An M8 screw clamps an upright to the side of a machine base, and the side is a hollow aluminium profile. This part carries the screw's pull across the hollow. Taking the profile's inner face as datum, a 14.5 mm hole runs 20.5 mm deep to the far wall, where the screw passes through a 9 mm hole. A steel plate with the M8 thread lies flat on the datum face and closes the hole. The screw is tightened to 12 kN. There is no motion, and the joint is not opened in normal service. At eight per machine, 2,400 are needed a year.

Without a solid path between plate and far wall, 12 kN would squeeze the hollow profile and the joint would lose its tension. A plain tube gives that path.

Its length is 20.5 mm, the full depth of the hole. If it were short, the profile would bend before the tube took load; if long, the plate would stand off its face. The ends are therefore faced after sawing.

The bore is 9 mm, to clear the screw. The outside is 14 mm, nearly all that the hole allows, because the end presses on aluminium. The ring is π/4 x (14² - 9²) = 90 mm², so the pressure is 12,000 / 90 = 133 MPa.

Stainless 304 tube carries this with more in hand than a soft aluminium tube, and its cut ends need no coating. Tumbling takes off the burrs.

The part in build123d (millimetres):

```python
"""Column spacer. Carries a column screw's pull across the hollow of the side member."""

from build123d import *

SIDE_W = 25
SIDE_WALL = 4.5


def outline(points, mode=Mode.ADD):
    area = sum(a[0] * b[1] - a[1] * b[0] for a, b in zip(points, [*points[1:], points[0]]))
    Polygon(*(points if area > 0 else points[::-1]), align=None, mode=mode)


def turned(points, mode=Mode.ADD):
    """A body of revolution about z from (radius, z) corners."""
    with BuildSketch(Plane.XZ, mode=Mode.PRIVATE) as half:
        outline(points)
    revolve(half.sketch, Axis.Z, mode=mode)


def corners(u0, u1, v0, v1):
    return [(u0, v0), (u1, v0), (u1, v1), (u0, v1)]


with BuildPart() as p:
    turned(corners(4.5, 7, 0, SIDE_W - SIDE_WALL))

result = p.part
```
